An upside-down paint can, 65 across, stands beside a robot's wheel, and this part holds it and its trigger; 40 a year, outdoors. From the ground under the drive axle (x right, y forward, z up), the can's axis is at (347, 10), and it comes out toward +x. Two straps behind, faces at x = 310, have M5 threads at y = -14 and 42, z = 180 and 314; the height must adjust by 15 either way. A valve block fills x = 326 to 372, y = -40 to 93, z = 58 to 98, with M4 threads at x = 361.5, z = 63 in its rear and at y = -30.5 and 84.5, z = 72 in its outer side. A solenoid, 44 × 40 × 44, stands at z = 340 with its front at y = 94 and M4 threads at x = 334 and 360, z = 362. A can clamp slides along the inside of the rear wall on an M6 knob at x = 354, from z = 204 to 298. A hand may press down with 150 N.

The can must leave sideways, so the part is a channel that opens outward. It is folded from 2 mm 5052 with four bends, and powder-coated.

It is 138 wide and 64 deep. Two lips, 18 wide, stiffen the free edges and take two of the valve block's screws. They leave 102 mm between them for the 65 mm can.

The back wall has four upright slots, 40 × 5.5, which give about 17 mm of height either way. The rear wall rises to z = 378 and has a slot 6.6 wide from z = 199 to 350. That covers the clamp's whole range and leaves about 48 mm above the longest can's setting, to lift the clamp clear.

At the front, only a 40 mm wide ear goes up to z = 384, where the solenoid's two screws need it. The lower edge is at z = 55, just under the valve block, so the sheet meets stones before the acting parts do.

The part in CadQuery (millimetres):

```python
"""Can channel."""

import cadquery as cq

SHEET = 2
CHANNEL_X, CHANNEL_Y, CHANNEL_Z = (310, 374), (-42, 96), (55, 352)
CHANNEL_LIP, FRONT_LIP_Z, REAR_WALL_Z = 18, 326, 378
CAN_X = 347
STRAP_Z = (180, 314)
STRAP_HOLES = (-14, 42)
HEIGHT_RANGE = 40
KNOB_X, KNOB_SLOT = 354, (199, 350)
SEAT_FIX_X, SEAT_FIX_Z, LIP_FIX_IN, LIP_FIX_Z = 14.5, 63, 11.5, 72  # one screw in the rear wall, and one in each lip
SOLENOID, SOLENOID_Z, EAR_HALF = (44, 40, 44), 340, 20
SOLENOID_FIX = 13
CLEAR = {2.5: 2.7, 3: 3.2, 4: 4.5, 5: 5.5, 6: 6.6}
SIDES = (1, -1)  # right, left

(x0, x1), (y0, y1), (z0, z1) = CHANNEL_X, CHANNEL_Y, CHANNEL_Z
ear0, ear1, ear_z = CAN_X - EAR_HALF, CAN_X + EAR_HALF, SOLENOID_Z + SOLENOID[2]
width, depth, height = x1 - x0, y1 - y0, ear_z - z0
x_mid, y_mid = (x0 + x1) / 2, (y0 + y1) / 2

SEAT_FIX = [(CAN_X + SEAT_FIX_X, SEAT_FIX_Z)]
LIP_FIX = [(y + s * LIP_FIX_IN, LIP_FIX_Z) for y, s in zip(CHANNEL_Y, SIDES)]
SOLENOID_SCREWS = [(CAN_X + s * SOLENOID_FIX, SOLENOID_Z + SOLENOID[2] / 2) for s in SIDES]
CHANNEL_FIX = [(y, z) for z in STRAP_Z for y in STRAP_HOLES]


def half(points, y):
    """Half the depth of the channel, from y forward, with this outline in x and z and its corners rounded."""
    return (
        cq.Workplane("XZ", origin=(0, y, 0))
        .polyline(points).close()
        .extrude(-depth / 2)
        .edges("|Y").filter(lambda e: x0 + 1 < e.Center().x < x1 - 1)
        .fillet(SHEET)
    )


rear = half([(x0, z0), (x1, z0), (x1, REAR_WALL_Z), (x0 + 30, REAR_WALL_Z), (x0 + 10, z1), (x0, z1)], y0)
front = half([(x1, z0), (x0, z0), (x0, z1), (ear0, z1), (ear0, ear_z), (ear1, ear_z), (ear1, FRONT_LIP_Z),
              (x1, FRONT_LIP_Z)], y_mid)

# The bent section, open between the lips
opening = (
    cq.Workplane("XY", origin=(x1, y_mid, z0))
    .rect(4 * SHEET, depth - 2 * CHANNEL_LIP)
    .extrude(height)
)
channel = (
    cq.Workplane("XY", origin=(x_mid, y_mid, z0))
    .rect(width, depth)
    .extrude(height)
    .edges("|Z").fillet(2 * SHEET)
    .faces("|Z").shell(-SHEET)
    .cut(opening)
    .intersect(rear.union(front))
)

# Free corners of the lips
channel = channel.edges("|X").filter(lambda e: e.Center().x > x1 - SHEET).fillet(SHEET)

rear_wall = cq.Workplane("XZ", origin=(0, y0, 0))
front_wall = cq.Workplane("XZ", origin=(0, y1, 0))
web = cq.Workplane("YZ", origin=(x0, 0, 0))
lips = cq.Workplane("YZ", origin=(x1, 0, 0))

channel = (
    channel
    .copyWorkplane(rear_wall).pushPoints(SEAT_FIX).circle(CLEAR[4] / 2).cutBlind(-SHEET)
    .copyWorkplane(lips).pushPoints(LIP_FIX).circle(CLEAR[4] / 2).cutBlind(-SHEET)
    .copyWorkplane(front_wall).pushPoints(SOLENOID_SCREWS).circle(CLEAR[4] / 2).cutBlind(SHEET)
    .copyWorkplane(web).pushPoints(CHANNEL_FIX).slot2D(HEIGHT_RANGE, CLEAR[5], 90).cutBlind(SHEET)
    .copyWorkplane(rear_wall).pushPoints([(KNOB_X, sum(KNOB_SLOT) / 2)])
    .slot2D(KNOB_SLOT[1] - KNOB_SLOT[0], CLEAR[6], 90).cutBlind(-SHEET)
)

result = channel
```
